- One of two parallel rods on which a robot's squeegee slides sideways when it meets a door frame.
- Datum: the rod's middle. Its ends sit in two plastic blocks, each 15 mm thick, centred 67 mm to either side. Nothing may stand out beyond the blocks.
- The squeegee's carrier runs on two plain bushes, 42 mm apart, and moves 25 mm each way.
- Worst load: a blow on the squeegee's tip, with the carrier pushed to one end. It presses the inner bush back with 365 N and the outer one forward with 315 N.
- The blocks' bores and the bushes will be chosen to suit the rod.
- Always wet, with detergent and grit.
- 2,000 a year.

The load is worst with the carrier at the end of its travel. Between the blocks the rod is free over 119 mm. The far block holds (365 · 55.5 − 315 · 13.5) / 119 = 134 N, which gives 134 · 63.5 = 8.5 N m at the inner bush.

In an 8 mm rod that is 170 MPa, below the 205 MPa or so at which 304 stainless steel yields. A 6 mm rod would see about 400 MPa and stay bent.

Ground bar already has the surface and roundness that plain bushes want, so the rod is only sawn and its ends tumbled smooth. It has no grooves or threads, as a press fit in the blocks can hold it. The blocks' outer faces are 149 mm apart; the rod is 148 mm long and stays just inside them.

The part in build123d (millimetres):

```python
"""Slide rod."""

from functools import cache
from build123d import *

PIN_D = 8
POST_AT = (67, 184.5)
SHOE_T = 15


def on(frames, places):
    """Each of places in each of frames."""
    frames, places = ([v] if isinstance(v, Location) else v for v in (frames, places))
    return [f * p for f in frames for p in places]


HERE = Location()


def span(size, middle=0):
    return middle - size / 2, middle + size / 2


def disc(d, x=0, y=0):
    return Pos(x, y) * Face(Wire.make_circle(d / 2))


def solid(face, z, draft=0):
    """The face, drawn from z[0] to z[1]; with draft it shrinks on the way."""
    body = Solid.extrude_taper(face, (0, 0, abs(z[1] - z[0])), draft) if draft else Solid.extrude(face, (0, 0, abs(z[1] - z[0])))
    return Pos(0, 0, z[0]) * (body if z[1] > z[0] else body.mirror(Plane.XY))


def pad(face, z, places=HERE, mode=Mode.ADD, draft=0):
    add([p * solid(face, z, draft) for p in on(places, HERE)], mode=mode)


SLIDE_L = 2 * POST_AT[0] + SHOE_T - 1


@cache
def make_rod(d, ends):
    with BuildPart() as rod:
        pad(disc(d), ends)
    return rod.part


result = make_rod(PIN_D, span(SLIDE_L))
```
